This wheel must deliver 0.3 kg/s of air at 2 bar boost in a truck turbocharger, turning at 98,000 rpm, clockwise seen from the air inlet; the air leaves at up to 200 C. Measure from the end face of the seal sleeve that it sits against, 13.5 mm across.

- Shaft: 6.98 mm in diameter up to 33 mm, then M6 from 35.5 to 45 mm. A flange nut 6 mm high clamps the wheel; friction carries 4 N m.
- Housing: a 59 mm throat, rounded at 10 mm radius into a flat wall 10 mm from the datum. Blade tips should clear it by 0.3 to 0.6 mm.
- Diffuser: 5 mm wide, from 5 to 10 mm, beginning at 84 mm diameter.
- Backplate: its recess will be cut to follow whatever back you choose.

The balancer needs somewhere to take metal off in two planes. 20,000 a year.

The rim runs at 421 m/s, so low weight and strength at the bore decide most of it. I cast the wheel in 354 aluminium, from a plaster mould made on a rubber pattern that flexes out past the twisted blades, and age it to T61. The back swells by 3 mm toward the 7 mm bore, between 20 and 8 mm radius, to put metal where the stress peaks. I estimate 170 MPa there, and beside air at 200 C the hub can come near 150 C. At that heat 354-T61 still holds over 200 MPa, which leaves at least 8% of speed in reserve. The commoner A356-T6 yields at about 185 MPa when cold, but at only some 140 MPa at 150 C, so its hot bore would yield at full speed. Alloy and ageing are both a must.

The wheel is 82 mm at the rim and 58 mm at the eye, which leaves 0.5 mm to the housing. Six full blades alternate with six splitters that start 9 mm further in, so the eye stays open. Blades are about 1.7 mm at the root, at least 1.1 mm at the tip, with R1 at their feet. Only at the fronts of the six full blades does the model leave the foot's corner square; the drawing asks the foundry for R1 there too. Their fibres are radial, so spinning hardly bends them. At 0.3 kg/s the air meets them at the eye's rim at about 71 degrees from the shaft (298 m/s round, 104 m/s in). They twist by 55 degrees, which leans them 67 degrees there, within 4 of the air. A twist of 28 degrees would lean them only 50, and 21 degrees off is enough to stall the inlet. The wheel is 37 mm long, which leaves thread for the whole nut. Ball cuts in back and nose balance it.

CAD program (CadQuery, mm):

```python
"""Compressor wheel, cast in 354-T61 aluminium. The shaft is the z axis, with the inlet up; the seal sleeve's end face, the brief's datum, is at z = 181."""

import math
import cadquery as cq

Z_TOP = 273
STUB_D = 7
TIP_GAP = 0.5
WHEEL_R, INDUCER_R, Z_WHEEL, Z_INDUCER, Z_NUT, WHEEL_BLADES = 41, 29, 184, 215, 218, 6
Z_HUB, BACK_CONE = 181, (8, 20, 30)  # the wheel's back swells toward the bore, to relieve it: inner and outer radius, blend
SHROUD_ROUND = 10
ROOT_R = 1
WHEEL_TWIST = (191, Z_INDUCER, -55, 1.8, 1.2)  # leans the blades 67 degrees at the eye's rim, to meet the air
WHEEL_CUTS = [(32, Z_WHEEL - 9.4, 20), (9, Z_NUT + 1.3, 6)]  # ball cuts in back and nose: x and z of the middle, diameter
Z_DIFFUSER = (186, 191)


def outline(points):
    """A sketch through points (x, y) or (x, y, corner radius)."""
    sketch = cq.Sketch().face(cq.Wire.makePolygon([cq.Vector(p[0], p[1], 0) for p in points], close=True))
    for x, y, radius in (p for p in points if len(p) == 3):
        sketch = sketch.vertices(cq.selectors.NearestToPointSelector((x, y, 0))).fillet(radius).reset()
    return sketch


def turned(points):
    """The outline (r, z), revolved about z."""
    return cq.Workplane("XZ").placeSketch(outline(points)).revolve(360, (0, 0, 0), (0, 1, 0))


def ring(inner, outer, z0, z1):
    return turned([(inner, z0), (outer, z0), (outer, z1), (inner, z1)])


WHEEL_BACK = [(BACK_CONE[1], Z_WHEEL, BACK_CONE[2]), (BACK_CONE[0], Z_HUB)]


def twist_at(twist, z):
    start, end, angle = twist[:3]
    return angle * max((z - start) / (end - start), 0) ** 2


def twisted(twist, z0, z1, plan):
    """A loft through plan(z), which turns with the blades."""
    levels = [z0 + (z1 - z0) * k / 20 for k in range(21)]
    return cq.Solid.makeLoft([
        cq.Wire.makePolygon([cq.Vector(x, y, 0) for x, y in plan(z)], close=True).moved(
            cq.Location((0, 0, z), (0, 0, 1), twist_at(twist, z))
        )
        for z in levels
    ])


def blade(twist, z0, z1, reach):
    """A blade whose fibres are radial; it keeps its thickness where it leans."""
    def plan(z):
        lean = math.radians(twist_at(twist, z + 0.5) - twist_at(twist, z - 0.5))
        root, tip = twist[3] / 2, twist[4] / 2 * math.hypot(1, lean * 34)  # 34 keeps 1.1 mm at the eye's rim
        return [(5, -root), (reach, -tip), (reach, tip), (5, root)]
    return twisted(twist, z0, z1 + 2, plan).intersect(cq.Solid.makeCylinder(60, z1))  # drawn past its end, so that the fillets find surface there


def past_tips(rim, eye, z_rim, z_end, radius):
    """What lies outside a wheel: beyond its rim, and beyond the hollow that follows the housing's shroud from level z_rim to the eye."""
    back = z_rim + math.copysign(20, z_rim - z_end)
    shroud = turned([(eye, z_rim, radius), (60, z_rim), (60, z_end), (eye, z_end)])
    return [shroud, ring(rim, 60, back, z_end)]


def compressor_blades():
    """Hub, six full blades and six splitters, before they are trimmed."""
    full, splitter = (blade(WHEEL_TWIST, Z_WHEEL + 0.5, z, WHEEL_R + 3) for z in (Z_INDUCER, Z_INDUCER - 9))
    hub = turned([(0, Z_HUB - 2), (WHEEL_R + 8, Z_HUB - 2), (WHEEL_R + 8, Z_WHEEL + 1.2), (9.2, Z_WHEEL + 3, 23), (7.75, Z_INDUCER), (0, Z_INDUCER)])
    hub = hub.rotate((0, 0, 0), (0, 0, 1), 48)  # keeps its seam between the blades' feet on both cones, where the fillets could fail
    blades = []
    for k in range(WHEEL_BLADES):
        angle = 360 / WHEEL_BLADES * k
        blades.append(full.moved(cq.Location((0, 0, 0), (0, 0, 1), angle)))
        blades.append(splitter.moved(cq.Location((0, 0, 0), (0, 0, 1), angle + 180 / WHEEL_BLADES)))
    wheel = hub.union(cq.Workplane("XY").newObject(blades))

    # the blade roots: edges between the hub's flanks and the blades' faces
    blade_edges = wheel.faces("not (%CONE or %TORUS or %CYLINDER or >Z or <Z)").edges().vals()
    roots = wheel.faces("%CONE or %TORUS").edges().filter(lambda e: any(e.isSame(b) for b in blade_edges))
    return roots.fillet(ROOT_R).union(ring(0, 7.5, Z_INDUCER - 5, Z_NUT + 2))  # the nose comes last, so that the full blades' fillets end on a flat face


def compressor_blank():
    blank = compressor_blades().intersect(
        turned([(60, Z_WHEEL), *WHEEL_BACK, (0, Z_HUB), (0, Z_NUT), (60, Z_NUT)])
    )
    for waste in past_tips(WHEEL_R, INDUCER_R, Z_DIFFUSER[1] - TIP_GAP, Z_NUT + 5, SHROUD_ROUND + TIP_GAP):
        blank = blank.cut(waste)
    return blank


result = compressor_blank().cut(cq.Workplane("XY").circle(STUB_D / 2).extrude(Z_TOP))
for x, z, d in WHEEL_CUTS:
    result = result.cut(cq.Workplane("XZ", origin=(x, 0, z)).sphere(d / 2))
```
